Lower tray of a two-tier microplate holder, shaken at up to 2,500 rpm; no resonance near 42 Hz. Datum: centre of the drive foot's top face, millimetres.

- Foot: 3.5 tapping screws at (±58, ±14) and (±11.3, ±38); gussets 2.4 thick, 25 high, at y ±9.05 and x ±6.35.
- Four plates, 127.76 x 85.48, centred at (±73.4, ±55), floor at 24, flanges 2.41 to 7.62, pushed inward with 30 N.
- Rubber corners centred at x ±137, y ±14.2 and ±95.8, with L-shaped slots 10.6 a side, up to 28.5.
- Rods, 4.5 across, at x ±141.3, height 32.2, with foam strips below.
- Upper tray: 7.3 bores at (0, ±60), resting at 36; M4 screws at (±109.5, 0), spacers at 36.7; central 8 mm stem whose 3 mm lugs, 13.6 across, lock at 36.4 by a quarter turn.

Side load 210 N. Yearly need: 3,000.

Stiffness at low mass decides this tray, so I mould it in PC-ABS as a thin shell on deep ribs: 1.6 mm walls, a 1.4 mm floor, and ribs that thicken with their draft from 1 mm at the foot to 1.4 mm at the floor, where sink marks will show. The ribs reach 18 mm below the deck and taper in to 130 x 86 mm at the foot. The channel between the plate rows is raised into a beam, and the foot's gussets fit inside it and the middle rib.

Each plate's inner end goes under a lip that spans 60 mm, with a 10 mm gap over a screw boss, and leans out at 5 degrees, so the 30 N push also wedges the flange down. A window under each lip and each peg barb lets the mould open without slides. If the outer face of a barb window simply followed the peg's inner face, it would lean 1 degree the wrong way and catch the core by 0.14 mm. So its lower edge lies 0.21 mm further out, which gives it 0.5 degrees of true draft and leaves 1.39 mm of wall at the rim.

Two hollow pins, 7 mm thick with pointed tips, guide the upper tray and carry it on shoulders. Towers 11.5 mm across take headed M4 inserts. A central turret holds the ramps, detents and stops for the lugs under its roof, with a chamfered keyhole above.

CAD program (build123d, mm):

```python
"""Base tray. Its origin is at the deck's lower rim, 18 mm above the brief's datum: add 18 to the program's heights to get the brief's."""

import functools
import math
from build123d import *

DRAFT, FINE_DRAFT, SHUT_OFF = 1, 0.5, 3
WALL, FLOOR_T, RIB, FIT = 1.6, 1.4, 1, 0.05
ROOT_R, CELL_R = 0.5, 0.7  # radii at the roots of ribs and walls, and in the upright corners between them


def lean(height, angle=DRAFT):
    """How far a drafted face draws back over its height."""
    return height * math.tan(math.radians(angle))


PLATE_L = 127.76
FLANGE_H = 6.1
SHORT_FLANGE, TALL_FLANGE, FLANGE_TOL = 2.41, 7.62, 0.38  # the standard's other two flanges, and its tolerance on their heights
TIER, TRAY_H, FLOOR = 21.7, 17, 6
HALF_L, HALF_W, ROW = 128.4, 102.5, 55
NEST_W = 86
SPINE_W, HUB_D, NEST_R = 18.6, 28.6, 1.5
FLOOR_R = 0.35  # along both long sides of a pocket's floor; the plate's flange stays clear of it
EDGE_R, LEAD_IN = 2.4, 0.6
SCALLOP_R, SCALLOP_Z, SCALLOP_BLEND = 35, 6.5, 3
SCALLOP_L = 2 * math.sqrt(SCALLOP_R ** 2 - (SCALLOP_Z + SCALLOP_R - TRAY_H) ** 2)
BRIDGE_H = 12.3
BRIDGE_W = 4.6
BEAM_H = BRIDGE_H  # the base tray's channel is raised to a box beam
END_X, END_WALL, END_L = 143.8, 2.4, 68.4
LIP_L, LIP_ANGLE, LIP_SLOT = 60, 5, 2.4  # each lip leans out over a flange of any height, above a window in the floor
RIB_X, RIB_Y, WALL_SLOT = (58, 109.5), 38, 1.5  # underside ribs, and the slot that cores out a long wall
NEST_X = SPINE_W / 2 - lean(FLOOR)
LIP_Z = FLOOR + TALL_FLANGE + LEAD_IN
LIP_X = NEST_X + lean(LIP_Z - FLOOR - SHORT_FLANGE, LIP_ANGLE)
LIP_ROOT = (NEST_X - lean(1, LIP_ANGLE), FLOOR + SHORT_FLANGE - 1)
MEDIUM_X = NEST_X + lean(FLANGE_H - SHORT_FLANGE, LIP_ANGLE)
SHORT_X = MEDIUM_X - 0.1  # the lip stands nearly upright between these two flanges, so that both are pushed inward alike
LIP_FACE = (LIP_ROOT, *((SHORT_X + lean(dz, LIP_ANGLE), FLOOR + SHORT_FLANGE + dz) for dz in (-FLANGE_TOL, FLANGE_TOL)),
            (MEDIUM_X - lean(FLANGE_TOL, LIP_ANGLE), FLOOR + FLANGE_H - FLANGE_TOL), (LIP_X, LIP_Z))
COLUMN = MEDIUM_X + PLATE_L / 2
CHANNEL_W = 2 * ROW - NEST_W
CORNER_X = 137
CORNER_Y = 40.8
SEAT_R = 5.8
PEG_WALL = 1.6
PEG_LEG = 4.8
PEG_H = 10.5
PEG_BARB = 0.8
PEG_BARB_Z = 8
ROD_D = 4.5
ROD_Z = 14.2
BUMPER_X = END_X - END_WALL + lean(FLOOR)
KNOB_GAP = 1
STEM_D = 8
LUG_D = 3
LUG_DROP = 21.3
LUG_PLAY = 0.1
KEY_PLAY = 0.4
KEY_R = 7.4
KEY_LEAD = 0.8
KNOB_RISE = 1.3
DETENT = 0.5
TURRET_D = 22
CAM_D = 14.8
STOP_H = 2.5
KNOB_Z = TIER + TRAY_H + KNOB_GAP
CAM_Z = KNOB_Z - LUG_DROP + LUG_D / 2
TURRET_Z = CAM_Z + KNOB_RISE + DETENT + WALL
CAM = ((15, TURRET_Z - WALL), (33, CAM_Z + 0.9), (48, CAM_Z + 0.2), (64, CAM_Z - DETENT),
       (69, CAM_Z - DETENT), (85, CAM_Z - FIT))  # angle and height of the ramp
PROP_Y, PROP_D, PROP_DROP = 60, 10, 3.7
PIN_D = 7
PIN_Z = 31
PIN_TIP = 2.5
PIN_CONE = 4
SCREW_X = RIB_X[-1]
INSERT_HOLE = 5.6
INSERT_L = 6
INSERT_ROOM = 1
INSERT_HEAD_H = 1
INSERT_SEAT = 8.3
TOWER_D = 11.5
SPACER_DROP = 3
INSERT_Z = TIER - SPACER_DROP
GUSSET_H = 25
GUSSET_R = 0.8  # at the roots of gussets and skids
PILOT_D = 2.9
PILOT_BOSS = 7.2
LIP_GAP = 10
KEEL, KEEL_L, KEEL_W = 18, 130, 86  # deep ribs keep the rocking resonance well above the top speed
HUB_BORE, RIB_BORE, CHANNEL_BORE = HUB_D - 2 * WALL, SPINE_W - 2 * WALL, CHANNEL_W - 2 * WALL
FOOT_SCREWS = [(i * x, j * y) for x, y in ((RIB_X[0], (CHANNEL_BORE + PILOT_BOSS) / 2), ((RIB_BORE + PILOT_BOSS) / 2, RIB_Y))
               for i in (-1, 1) for j in (-1, 1)]
ARM_X, ARM_Y = RIB_X[0] + PILOT_BOSS / 2, RIB_Y + PILOT_BOSS / 2


def quarter(radius, leg_x=TIER, leg_y=TIER):
    """A plan with one corner rounded about the origin, and legs that reach back from there."""
    with BuildSketch() as plan:
        with Locations((-leg_x, -leg_y)):
            Rectangle(leg_x + radius, leg_y + radius, align=Align.MIN)
        fillet(plan.vertices().sort_by(Axis((0, 0, 0), (1, 1, 0)))[-1], radius)
    return plan.sketch


def outline(inset=0):
    """The tray's plan: a deck with four tongues that carry the corners."""
    with BuildSketch() as plan:
        Rectangle(2 * (HALF_L - inset), 2 * (HALF_W - inset))
        with GridLocations(0, 2 * ROW, 1, 2):
            RectangleRounded(2 * (CORNER_X + SEAT_R - inset), 2 * (CORNER_Y + SEAT_R - inset), SEAT_R - inset)
    return plan.sketch


def peg(grip=0):
    """The angled peg that a corner is pushed over, with a barb on its inner face. The corner's slot is narrower by grip."""
    face = SEAT_R - PEG_WALL + grip
    with BuildPart() as part:
        with BuildSketch():
            add(quarter(SEAT_R, PEG_LEG, PEG_LEG))
            add(quarter(face), mode=Mode.SUBTRACT)
        extrude(amount=PEG_H)
        draft(part.faces().filter_by(Axis.Z, reverse=True), Plane.XY, DRAFT)
        with BuildSketch(Plane.XZ.offset(1)):
            x = face + lean(PEG_BARB_Z)
            Polygon((x - PEG_BARB, PEG_BARB_Z), (x + LEAD_IN, PEG_BARB_Z), (x + LEAD_IN, PEG_H), (face + lean(PEG_H), PEG_H), (x - PEG_BARB, PEG_BARB_Z + LEAD_IN), align=None)
        extrude(amount=PEG_LEG - 2)
    return part.part


def barb_window():
    """The room under a peg's barb, open to the underside. Its outer face widens toward the rim, so that the core draws out."""
    face = SEAT_R - PEG_WALL
    with BuildPart() as part:
        with BuildSketch(Plane.XZ.offset(1)):
            x = face + lean(PEG_BARB_Z)
            Polygon((face - 2 * PEG_BARB - LEAD_IN, 0), (x + lean(PEG_BARB_Z, FINE_DRAFT), 0), (x, PEG_BARB_Z), (x - 2 * PEG_BARB, PEG_BARB_Z), align=None)
        extrude(amount=PEG_LEG - 2)
        draft(part.faces().filter_by(Axis.Y), Plane.XY.offset(PEG_BARB_Z), SHUT_OFF)
    return part.part


def fourfold(shape):
    """A feature of one pocket, repeated in all four."""
    pair = [shape, shape.mirror(Plane.YZ)]
    return pair + [one.mirror(Plane.XZ) for one in pair]


def at_corners(shape):
    """A feature of one corner, repeated at all eight."""
    return fourfold(Pos(CORNER_X, ROW + CORNER_Y) * shape) + fourfold(Pos(CORNER_X, ROW - CORNER_Y) * shape.mirror(Plane.XZ))


def along_lips(gap, *points):
    """A section in x and z, drawn along each of the four lips, with a gap where a screw boss lies beneath. Its ends lean as shut-offs."""
    with BuildPart() as part:
        with BuildSketch(Plane.XZ.offset(ROW)):
            Polygon(*points, align=None)
        extrude(amount=LIP_L / 2, both=True)
        if gap:
            with Locations((0, -RIB_Y)):
                Box(2 * TIER, gap, 2 * TIER, mode=Mode.SUBTRACT)
    lengths = [length.draft(length.faces().filter_by(Axis.Y), Plane.XY.offset(TRAY_H), SHUT_OFF) for length in part.solids()]
    return [one for length in lengths for one in fourfold(length)]


def windows(gap):
    """The room under the lips and under the pegs' barbs, open to the underside."""
    x = LIP_ROOT[0] - lean(LIP_ROOT[1], FINE_DRAFT)
    lips = along_lips(gap, (x, 0), (x + LIP_SLOT, 0), (x + LIP_SLOT - lean(LIP_Z, SHUT_OFF), LIP_Z), *reversed(LIP_FACE))
    return lips + at_corners(barb_window())


def crest(part):
    """The edges along the tops of the walls."""
    return [e for e in part.edges() if min(v.Z for v in e.vertices()) > FLOOR + 0.1 and abs(e.center().X) < HALF_L - 1]


def on_floor(part, axis):
    """The edges that run along an axis at the level of the pockets' floors."""
    return part.edges().filter_by(axis).filter_by_position(Axis.Z, FLOOR - FIT, FLOOR + FIT)


@functools.cache
def walls():
    """Floor, long walls, middle rib and hub."""
    with BuildPart() as part:
        with BuildSketch() as plan:
            Rectangle(2 * HALF_L, 2 * HALF_W)
            Rectangle(2 * HALF_L, 2 * ROW + NEST_W, mode=Mode.SUBTRACT)
            Rectangle(SPINE_W, 2 * HALF_W)
            Circle(HUB_D / 2)
            fillet([v for v in plan.vertices() if abs(v.X) < HUB_D and abs(v.Y) < HALF_W - 1 and abs(v.Y) > 1], NEST_R)
        extrude(amount=TRAY_H, taper=DRAFT)
        # finger scallops
        with BuildSketch(Plane.XZ) as scallops:
            with Locations((0, TRAY_H)):
                Rectangle(2 * END_X, TIER, align=(Align.CENTER, Align.MIN))
            with Locations((-COLUMN, SCALLOP_Z + SCALLOP_R), (COLUMN, SCALLOP_Z + SCALLOP_R)):
                Circle(SCALLOP_R)
            fillet([v for v in scallops.vertices() if abs(v.Y - TRAY_H) < 0.01 and abs(v.X) < HALF_L], SCALLOP_BLEND)
        extrude(amount=HALF_W, both=True, mode=Mode.SUBTRACT)
        fillet([e for e in crest(part) if max(abs(v.Y) for v in e.vertices()) < ROW + NEST_W / 2 + LEAD_IN], LEAD_IN)
        extrude(outline(), amount=FLOOR, taper=DRAFT)
        fillet([e for e in crest(part) if abs(e.center().Y) > HALF_W - 1], EDGE_R)
    return part.part


def ledge(length, height):
    """A length of the channel or a bridge, with a lead-in toward each pocket."""
    with BuildPart() as part:
        with BuildSketch():
            Rectangle(length, CHANNEL_W)
        extrude(amount=height, taper=DRAFT)
        chamfer(part.edges().group_by(Axis.Z)[-1].filter_by(Axis.X), LEAD_IN)
    return part.part


def cove():
    """The rounded root of a long wall; it runs on under the scallop."""
    y, height, start = ROW + NEST_W / 2 + lean(FLOOR), FLOOR_R + FIT, SPINE_W / 2 + 2 * NEST_R
    with BuildPart() as part:
        with BuildSketch(Plane.YZ.offset(start).shift_origin((start, y, FLOOR))) as section:
            Polygon((-1, -1), (1, -1), (1, height), (lean(height), height), (0, 0), (-1, 0), align=None)
            fillet(section.vertices().sort_by_distance((0, 0))[0], FLOOR_R)
        extrude(amount=HALF_L - LEAD_IN - start)
    return part.part


def tray(channel_h, lip_gap=0):
    """What both trays share, before they are cored out."""
    with BuildPart() as part:
        add(walls())
        add(ledge(2 * HALF_L, channel_h))
        if channel_h < BRIDGE_H:
            with GridLocations(2 * HALF_L - BRIDGE_W, 0, 2, 1):
                add(ledge(BRIDGE_W, BRIDGE_H))
        # end walls under the rods, and pegs for the corners
        with BuildSketch():
            with GridLocations(2 * END_X - END_WALL, 2 * ROW, 2, 2):
                Rectangle(END_WALL, END_L)
        extrude(amount=ROD_Z - ROD_D / 2, taper=DRAFT)
        add(at_corners(peg()))
        # rounded roots of the end walls, the channel and the long walls
        fillet([e for e in on_floor(part, Axis.Y) if abs(abs(e.center().X) - BUMPER_X) < FIT and e.length > END_L / 2], ROOT_R)
        fillet([e for e in on_floor(part, Axis.X) if abs(e.center().Y) < CHANNEL_W and e.length > HALF_L / 2], FLOOR_R)
        add(fourfold(cove()))
        # lips that wedge the plates' flanges down
        add(along_lips(lip_gap, (0, LIP_ROOT[1]), *LIP_FACE, (LIP_X - LEAD_IN / 2, TRAY_H), (0, TRAY_H)))
        add(windows(lip_gap), mode=Mode.SUBTRACT)
    return part.part


def braces():
    """Plan of the base tray's screw bosses, and of the ribs that run from the outer ones to its corners."""
    boss = Vector(FOOT_SCREWS[3])
    slant = math.degrees(math.atan2(ROW + CORNER_Y - boss.Y, HALF_L - boss.X))
    with BuildSketch() as plan:
        with Locations(Location(boss, slant)):
            Rectangle(HALF_L, RIB, align=(Align.MIN, Align.CENTER))
        mirror(about=Plane.XZ)
        mirror(about=Plane.YZ)
        with Locations(FOOT_SCREWS):
            Circle(PILOT_BOSS / 2)
    return plan.sketch


def cell(plan, z0, z1):
    """A drafted hollow from z0 up to z1, rounded in its corners and at its ceiling."""
    with BuildPart() as part:
        with BuildSketch(Plane.XY.offset(z0)):
            add(plan)
            offset(amount=-CELL_R)
            offset(amount=CELL_R)
        extrude(amount=z1 - z0, taper=FINE_DRAFT)
        fillet(part.edges().group_by(Axis.Z)[-1], ROOT_R)
    return part.part


def hollows(channel_h, keel=0):
    """The cells between the ribs: under the pockets, the channel, the middle rib and the long walls. A keel deepens and braces them."""
    with BuildSketch() as ribs:
        with Locations([(side * x, 0) for x in RIB_X for side in (1, -1)]):
            Rectangle(RIB, 2 * HALF_W)
        with GridLocations(0, 2 * RIB_Y, 1, 2):
            Rectangle(2 * END_X, RIB)
        with GridLocations(SCREW_X + HALF_L, 0, 2, 1):
            Rectangle(HALF_L - SCREW_X, RIB)
        Circle(HUB_BORE / 2 + RIB)
    with BuildSketch() as pockets:
        add(outline(WALL))
        Rectangle(RIB_BORE + 2 * RIB, 2 * HALF_W, mode=Mode.SUBTRACT)
        Rectangle(2 * END_X, CHANNEL_BORE + 2 * RIB, mode=Mode.SUBTRACT)
        add(ribs.sketch, mode=Mode.SUBTRACT)
        if keel:
            add(braces(), mode=Mode.SUBTRACT)
    with BuildSketch() as channel:
        Rectangle(2 * (HALF_L - WALL), CHANNEL_BORE)
        Rectangle(RIB_BORE + 2 * RIB, CHANNEL_W, mode=Mode.SUBTRACT)
        add(ribs.sketch, mode=Mode.SUBTRACT)
    with BuildSketch() as spine:
        Rectangle(RIB_BORE, 2 * (HALF_W - WALL))
        add(ribs.sketch, mode=Mode.SUBTRACT)
        Circle(HUB_BORE / 2)
    with BuildSketch() as long_walls:
        Rectangle(2 * (HALF_L - WALL), 2 * (HALF_W - WALL))
        Rectangle(2 * HALF_L, 2 * (HALF_W - WALL - WALL_SLOT - lean(keel, FINE_DRAFT)), mode=Mode.SUBTRACT)
        Rectangle(RIB_BORE + 2 * RIB, 2 * HALF_W, mode=Mode.SUBTRACT)
        with GridLocations(2 * COLUMN, 0, 2, 1):
            Rectangle(SCALLOP_L + WALL, 2 * HALF_W, mode=Mode.SUBTRACT)
        add(ribs.sketch, mode=Mode.SUBTRACT)
    ceilings = {pockets: FLOOR - FLOOR_T, channel: channel_h - WALL, spine: TRAY_H - WALL, long_walls: TRAY_H - EDGE_R}
    return [cell(face, -keel, ceiling) for plan, ceiling in ceilings.items() for face in plan.faces()]


def turned(*points):
    """A solid of revolution about z from (radius, height) points."""
    with BuildPart() as part:
        with BuildSketch(Plane.XZ):
            Polygon(*points, align=None)
        revolve(axis=Axis.Z)
    return part.part


def post(d, z0, z1, angle=DRAFT):
    """A drafted round post or hole that is d across at z0 and narrows toward z1."""
    return turned((0, z0), (d / 2, z0), (d / 2 - lean(abs(z1 - z0), angle), z1), (0, z1))


def keyhole(play, z0, z1, angle=FINE_DRAFT):
    """Passes the knob's stem and lugs, with that play at z0; it opens toward z1."""
    with BuildPart() as part:
        with BuildSketch(Plane.XY.offset(z0)):
            Circle(KEY_R)
            Rectangle(2 * KEY_R, LUG_D + 2 * play, mode=Mode.INTERSECT)
            Circle(STEM_D / 2 + play)
        extrude(amount=z1 - z0)
        draft(part.faces().filter_by(Axis.Z, reverse=True), Plane.XY.offset(z0), math.copysign(angle, z0 - z1))
    return part.part


def base_keyhole():
    return keyhole(KEY_PLAY, TURRET_Z - KEY_LEAD, TRAY_H)


def pin_hollow():
    return post(PIN_D - 2 * WALL, TRAY_H - WALL, PIN_Z - PIN_CONE, FINE_DRAFT)


ceiling, stop_z = TURRET_Z - WALL, CAM_Z - STOP_H
with BuildPart() as track:  # the room that one lug sweeps
    for angle, height in CAM:
        with BuildSketch(Plane.XZ.rotated((0, 0, angle))):
            with Locations((STEM_D / 2 - 1, stop_z - 1)):
                Rectangle(KEY_R - STEM_D / 2 + 2, height - stop_z + 1, align=Align.MIN)
    loft(ruled=True)
with BuildPart() as cam:
    add(post(CAM_D, ceiling, stop_z))
    with PolarLocations(0, 2):
        add(track.part, mode=Mode.SUBTRACT)
    with BuildSketch(Plane.XZ):  # the cradle in which the lugs rest against their stops
        with Locations((0, CAM_Z - LUG_D)):
            SlotOverall(2 * LUG_D, LUG_D + 2 * LUG_PLAY, rotation=90)
    extrude(amount=CAM_D, both=True, mode=Mode.SUBTRACT)

body, cells = tray(BEAM_H, LIP_GAP), hollows(BEAM_H, KEEL)
with BuildPart() as part:
    add(body)
    # keel: the ribs deepen toward the foot, and leave room for its gussets
    with BuildSketch():
        Rectangle(2 * HALF_L - WALL, 2 * HALF_W - WALL)
    with BuildSketch(Plane.XY.offset(-KEEL)):
        Rectangle(KEEL_L, KEEL_W)
    loft()
    add(cells, mode=Mode.SUBTRACT)
    with BuildSketch(Plane.XY.offset(-KEEL)) as cross:
        Rectangle(2 * (ARM_X + RIB), CHANNEL_BORE)
        Rectangle(RIB_BORE, 2 * (ARM_Y + RIB))
        fillet(cross.vertices().sort_by_distance((0, 0))[:4], GUSSET_R)
    extrude(amount=GUSSET_H + LEAD_IN, taper=FINE_DRAFT, mode=Mode.SUBTRACT)
    extrude(offset(cross.sketch, ROOT_R, kind=Kind.INTERSECTION, mode=Mode.PRIVATE), ROOT_R, taper=45, mode=Mode.SUBTRACT)  # clears their roots
    with Locations(FOOT_SCREWS):
        add(post(PILOT_D, -KEEL, FLOOR - FLOOR_T, FINE_DRAFT), mode=Mode.SUBTRACT)
    # turret on the hub, with ramps, detents and stops under its roof, and a keyhole with a lead-in
    add(post(TURRET_D, TRAY_H, TURRET_Z))
    add(post(TURRET_D - 2 * WALL, TRAY_H - WALL, ceiling), mode=Mode.SUBTRACT)
    add(cam.part)
    add(base_keyhole(), mode=Mode.SUBTRACT)
    add(keyhole(KEY_PLAY, TURRET_Z - KEY_LEAD, TURRET_Z, 45), mode=Mode.SUBTRACT)
    # guide pins, each on a shoulder that carries a prop
    with GridLocations(0, 2 * PROP_Y, 1, 2):
        add(post(PROP_D, TRAY_H, TIER - PROP_DROP))
        add(turned((0, TRAY_H), (PIN_D / 2, TRAY_H), (PIN_D / 2 - lean(PIN_Z - TRAY_H, FINE_DRAFT), PIN_Z - PIN_CONE), (PIN_TIP / 2, PIN_Z), (0, PIN_Z)))
        add(pin_hollow(), mode=Mode.SUBTRACT)
    # towers for the M4 inserts
    with GridLocations(2 * SCREW_X, 0, 2, 1):
        add(post(TOWER_D, BEAM_H - WALL, INSERT_Z))
        add(post(INSERT_HOLE, INSERT_Z, INSERT_Z - INSERT_L - INSERT_ROOM, 0), mode=Mode.SUBTRACT)
        add(post(INSERT_SEAT, INSERT_Z, INSERT_Z - INSERT_HEAD_H, 0), mode=Mode.SUBTRACT)

result = part.part
```
